The toy elephant's tail is made in two halves; please take the right one. It hangs loosely from the rump and wags 25° each way as the toy moves.

The datum lies on the tail's axis, which rises 40° rearward in the middle plane. The rump's wall has a 10 mm hole round that axis, from 1.8 to 3.6 mm inward of the datum, and closes round the tail from both sides. Outside it is a round recess, 17.9 mm across. Inside, a stop stands 7.1 mm right of the middle, from 6 to 8.6 mm above the axis and 3.6 to 6.8 mm inward. A child can twist against it with 0.5 N m.

The left half has a 3 mm peg, 25.7 mm behind the datum and 17.6 below, reaching 2 mm past the middle. Its 4 mm boss for a 2 × 6 mm thread-forming screw stands 51.2 mm behind the datum and 26.6 below, and ends 0.8 mm right of the middle. Stay within 70 mm behind the datum and 45 below. 100,000 a year.

Because the rump closes round the tail, the root can be a plain spool: a 9.6 mm journal between a 12.6 mm flange inside and a 17.4 mm plate that fills the recess. It has 0.4 mm of play across and along, so it swings freely, and the flange holds it against a pull.

Half of that spool is moulded in one with half of the tail, in ABS, with a flat parting on the middle plane.

A lug on the flange, 9 mm in reach, meets the stop at 25°. At 0.5 N m it takes 500/6.6 = 76 N. On 3.55 × 2.85 mm that is 7.5 MPa of shear. Bending asks more: where the lug's flank leaves the flange, the force passes 2.7 mm from the middle of the section, and 76 × 2.7 / (2.85 × 3.55²/6) = 34 MPa. ABS yields at some 40 MPa, so the lug holds, but with little to spare.

The middle of the tail is hollow with a 1.7 mm wall, while the slim parts at root and tip stay solid. A 3.16 mm socket takes the left half's peg. One screw in a well near the tip draws the halves together; at the other end the rump's hole keeps them from parting by more than its 0.4 mm of play.

The model, in CadQuery:

```python
"""Tail right, where it sits in the whole elephant: X points to the rear, Y to the elephant's right and Z up. The brief's datum is TAIL_AT."""

import math
from functools import cache
from itertools import accumulate
import cadquery as cq


def sin(degrees):
    return math.sin(math.radians(degrees))


def cos(degrees):
    return math.cos(math.radians(degrees))


Y = cq.Vector(0, 1, 0)
TAIL_ROWS = (  # x, z, heading, radius
    (75, 85.5, 3, 4.1),
    (84, 86, -8, 4),
    (91.5, 82.5, -41, 4.2),
    (98.5, 73, -50, 4.8),
    (107.5, 63.5, -36, 5.3),
    (119.5, 57.5, -9, 6.5),
    (130, 60, 38, 7),
    (134, 69, 74, 5.6),
    (135, 76.5, 83, 3),
    (135.3, 79.5, 84, 1),
    (135.3, 79.5, 84, 0),
)
TAIL_WIDTH = 1.1  # width to depth
TAIL_SECTIONS, TAIL_POINTS = 34, 9
TAIL_TIPS = (0, 0.98)  # where the loft starts and ends
WALL = 1.7
SEAM_GAP = 0.2
DRAFT = 0.7
CONE = 3
SCREW_D = 2
WELL_FLOOR, BOSS_WALL, THROUGH = 1.5, 1.2, 45
PEG_D = 3
TAIL_AT = cq.Vector(75.8, 0, 87.6)
TAIL_RISE = 40
TAIL_ROOT = cq.Plane(TAIL_AT, xDir=(sin(TAIL_RISE), 0, -cos(TAIL_RISE)), normal=(cos(TAIL_RISE), 0, sin(TAIL_RISE)))
TAIL_CAP_D, TAIL_SEAT, TAIL_JOURNAL_D, TAIL_FLANGE_D, TAIL_FLANGE = 17.4, -1.6, 9.6, 12.6, (-7, -3.8)
TAIL_LUG = (9, 3.6)
TAIL_SCREW, TAIL_PEG, TAIL_HOLLOW = (127, 0.8, 61), (101.5, 0, 70), (0.27, 0.8)


def blend(rows, t):
    """The row at t, from 0 to 1, on the cubic B-spline that the rows control."""
    spans = len(rows) - 3
    k = min(max(int(t * spans), 0), spans - 1)
    near = list(rows[k:k + 4])
    for level in (1, 2, 3):
        for j in range(3, level - 1, -1):
            low, high = max(k + j - 3, 0), min(k + j + 1 - level, spans)
            near[j] = [a + (b - a) * (t * spans - low) / (high - low) for a, b in zip(near[j - 1], near[j])]
    return near[3]


def tail_spot(row, turn):
    x, z, heading, radius = row
    c, s = math.cos(turn), math.sin(turn)
    return x - c * radius * sin(heading), s * radius * TAIL_WIDTH, z + c * radius * cos(heading)


@cache
def net(half, span):
    """Evenly spaced sections of one half, each a list of points with their outward normals."""
    start, end = span

    def at(row, turn):
        return cq.Vector(*tail_spot(row, turn))

    fine = [start + (end - start) * k / 200 for k in range(201)]
    rings = [[tail_spot(blend(TAIL_ROWS, t), k * math.pi / 2) for k in range(4)] for t in fine]
    run = [0, *accumulate(sum(map(math.dist, a, b)) for a, b in zip(rings, rings[1:]))]
    sections, step = [], 0.001
    for i in range(TAIL_SECTIONS):
        reach = run[-1] * i / (TAIL_SECTIONS - 1)
        k = min(sum(r <= reach for r in run) - 1, 199)
        t = fine[k] + (fine[k + 1] - fine[k]) * (reach - run[k]) / (run[k + 1] - run[k])
        before, row, after = (blend(TAIL_ROWS, t + d) for d in (-step, 0, step))
        turns = [half * math.pi * j / (TAIL_POINTS - 1) for j in range(TAIL_POINTS)]
        sections.append([(at(row, a), (at(after, a) - at(before, a)).cross(at(row, a + step) - at(row, a - step)).normalized()) for a in turns])
    outward = 1 if sections[TAIL_SECTIONS // 2][TAIL_POINTS // 2][1].dot(Y) * half > 0 else -1
    return [[(point, normal * outward) for point, normal in section] for section in sections]


def curve(points):
    return cq.Edge.makeSpline(points, parameters=list(range(len(points))))


def outlines(half, inset, past, span=TAIL_TIPS):
    """The points of each section, inset under the skin, with the rim drawn on past the seam. The first and last are flat."""
    pull, sections = Y * half, []
    for section in net(half, span):
        sections.append([p - n * inset - pull * (past * (1 - math.sin(math.pi * j / (TAIL_POINTS - 1))) ** 2) for j, (p, n) in enumerate(section)])
    for end in (0, -1):
        first, last = sections[end][0], sections[end][-1]
        normal = (last - first).cross(pull).normalized()
        sections[end] = [p - normal * (p - first).dot(normal) for p in sections[end]]
    return sections


def half_body(inset=0.0, past=-SEAM_GAP / 2, span=TAIL_TIPS):
    """The right half of the skin as a solid; inset by the wall, it is the room inside."""
    wires = [cq.Wire.assembleEdges([curve(s), cq.Edge.makeLine(s[-1], s[0])]) for s in outlines(1, inset, past, span)]
    return cq.Workplane(obj=cq.Solid.makeLoft(wires))


def whole_body(inset=0.0):
    """Both halves of the skin as one solid."""
    pairs = zip(outlines(1, inset, 0), outlines(-1, inset, 0))
    wires = [cq.Wire.assembleEdges([curve(a), curve([a[-1], *b[-2:0:-1], a[0]])]) for a, b in pairs]
    return cq.Workplane(obj=cq.Solid.makeLoft(wires))


def rod(at, length, d, draft=0.0):
    """A round boss or hole from at along Y; with draft it widens as it goes."""
    if draft:
        return cq.Workplane(obj=cq.Solid.makeCone(d / 2, d / 2 + length * math.tan(math.radians(draft)), length, at, Y))
    return cq.Workplane(obj=cq.Solid.makeCylinder(d / 2, length, at, Y))


def well_boss(at, d=SCREW_D):
    """The tube round a screw's head. at is where the two halves touch."""
    return rod(at, THROUGH, 2.1 * d + 2 * BOSS_WALL, DRAFT)


def well(at, d=SCREW_D):
    return rod(at + Y * WELL_FLOOR, THROUGH, 2.1 * d, DRAFT).union(rod(at - Y, WELL_FLOOR + 2, d + 0.3))


def tail_root():
    """The plate that lies in the rump, with journal, flange and stop lug."""
    cap, (low, high) = TAIL_CAP_D / 2, TAIL_FLANGE
    plate = (
        cq.Workplane(cq.Plane(TAIL_AT, xDir=TAIL_ROOT.xDir, normal=(0, -1, 0)))
        .moveTo(0, 1.5)
        .lineTo(0, low - 0.25)
        .lineTo(TAIL_FLANGE_D / 2, low)
        .lineTo(TAIL_FLANGE_D / 2, high - 0.1)
        .lineTo(TAIL_JOURNAL_D / 2, high)
        .lineTo(TAIL_JOURNAL_D / 2, TAIL_SEAT)
        .lineTo(cap, TAIL_SEAT + (cap - TAIL_JOURNAL_D / 2) * sin(CONE))
        .lineTo(cap, 0.1)
        .radiusArc((0, 1.5), -26)
        .close()
        .revolve(360, (0, 0), (0, 1))
    )
    lug = (
        cq.Workplane(TAIL_ROOT)
        .workplane(offset=low + 0.1)
        .moveTo(-(TAIL_LUG[0] + 4) / 2, 0)
        .rect(TAIL_LUG[0] - 4, 2 * TAIL_LUG[1])
        .extrude(high - low - 0.35)
    )
    return plate.union(lug)


screw, peg = cq.Vector(*TAIL_SCREW), cq.Vector(*TAIL_PEG)
behind = cq.Workplane(TAIL_ROOT).workplane(offset=TAIL_SEAT + 0.5).rect(30, 30).extrude(-10)

# fittings stand on the inside of the wall, and the peg's bore goes through them down to it
fittings = (
    well_boss(screw)
    .union(rod(peg + Y * 0.1, 8, PEG_D + 2.4, DRAFT))
    .cut(rod(peg - Y, 9, PEG_D + 0.16, -0.5))
    .intersect(whole_body(WALL / 2))
)
wall = (
    half_body()
    .cut(half_body(WALL, 1.6, TAIL_HOLLOW))
    .union(fittings)
    .cut(well(screw))
    .cut(behind)
)

other_side = cq.Workplane("XZ", origin=(0, 0.05, 0)).moveTo(77.5, 87.5).rect(35, 35).extrude(20)
root = tail_root().cut(other_side)

result = wall.union(root)
```
